This part carries a six-axis robot arm on top of a lifting column, between the column's two side plates. Fifty are needed a year.

Put the datum on the arm's axis, at the face it stands on. The arm's foot is 170 mm across. It has a 59.96 mm spigot 3 mm long, four 9 mm holes on a 140 mm circle at 45° to the axes, and a hole for a 6 mm dowel on the same circle at +y. The arm's connector and leads, up to 32 mm across, hang down through the middle.

The side plates' inner faces are at x = ±94 and they are 180 mm wide. Each has four holes for M6 screws at y = ±32 and ±65, 10 mm below the datum. A sheet cover stands at y = +93.

The arm can tilt its foot with 200 N m in any direction, and twist it with as much. It must come back to the same place after service.

The arm's accuracy starts here, so the foot's seat, pilot and dowel must agree. I mill the table from 6061 plate and bore it in the same set-up, then tap and anodise it.

It is 188 by 180 mm, filling the space between the side plates, and 20 mm thick. That depth takes M6 threads 17 mm long in each edge and gives the foot's M8 screws up to 20 mm of thread. The 60 mm bore centres the spigot and passes the leads; a pressed 6 mm dowel sets the angle.

With the tilt shared by both side plates, 100 N m bends the section beside the bore and the dowel hole: 100,000 / (114 × 20² / 6) = 13 MPa. Two foot screws, 99 mm from the other pair, each pull with 200 / 0.099 / 2 = 1,010 N, which is little for M8. Stiffness and thread length set the thickness, not strength.

CAD program (OpenSCAD, mm):

```openscad
// Lift table. z = 0 is its underside; the datum, the face the arm stands on, is at z = 20.

$fn = 96;

CHEEK_X = 94;
CHEEK_W = 180;
TABLE_T = 20;
TABLE_R = 4;
TABLE_SCREWS = [-65, -32, 32, 65];
FOOT_PCD = 140;
FOOT_PILOT = 60;
FOOT_BOLT = 8;
TOOL_PIN = 6;
TOOL_PIN_DEPTH = 7;
M6_PITCH = 1;
DOWEL_FIT = 0.02;
eps = 0.01;

module bore(d, deep) {
    translate([0, 0, -deep])
        cylinder(d = d, h = deep + eps);
}

// A blind thread, with the drilled hole under it.
module tapped(m, pitch, deep) {
    r = (m - pitch) / 2;
    floor_z = deep + 3 * pitch;
    rotate_extrude()
        polygon([
            [0, eps], [m / 2, eps], [m / 2, -deep], [r, -deep],
            [r, -floor_z], [0, -floor_z - 0.6 * r]
        ]);
}

module foot_bolts(z) {
    for (angle = [45:90:315])
        rotate([0, 0, angle])
            translate([FOOT_PCD / 2, 0, z])
                children();
}

module foot_pin(z) {
    translate([0, FOOT_PCD / 2, z])
        children();
}

module edge_threads(ys, z) {
    for (side = [-1, 1], y = ys)
        translate([side * CHEEK_X, y, z])
            rotate([0, side * 90, 0])
                children();
}

difference() {
    linear_extrude(TABLE_T)
        difference() {
            offset(r = TABLE_R)
                square([2 * (CHEEK_X - TABLE_R), CHEEK_W - 2 * TABLE_R], center = true);
            circle(d = FOOT_PILOT);
        }
    foot_bolts(TABLE_T) bore(FOOT_BOLT, TABLE_T + eps);
    foot_pin(TABLE_T) bore(TOOL_PIN - DOWEL_FIT, TOOL_PIN_DEPTH);
    edge_threads(TABLE_SCREWS, TABLE_T / 2) tapped(6, M6_PITCH, 17);
}
```
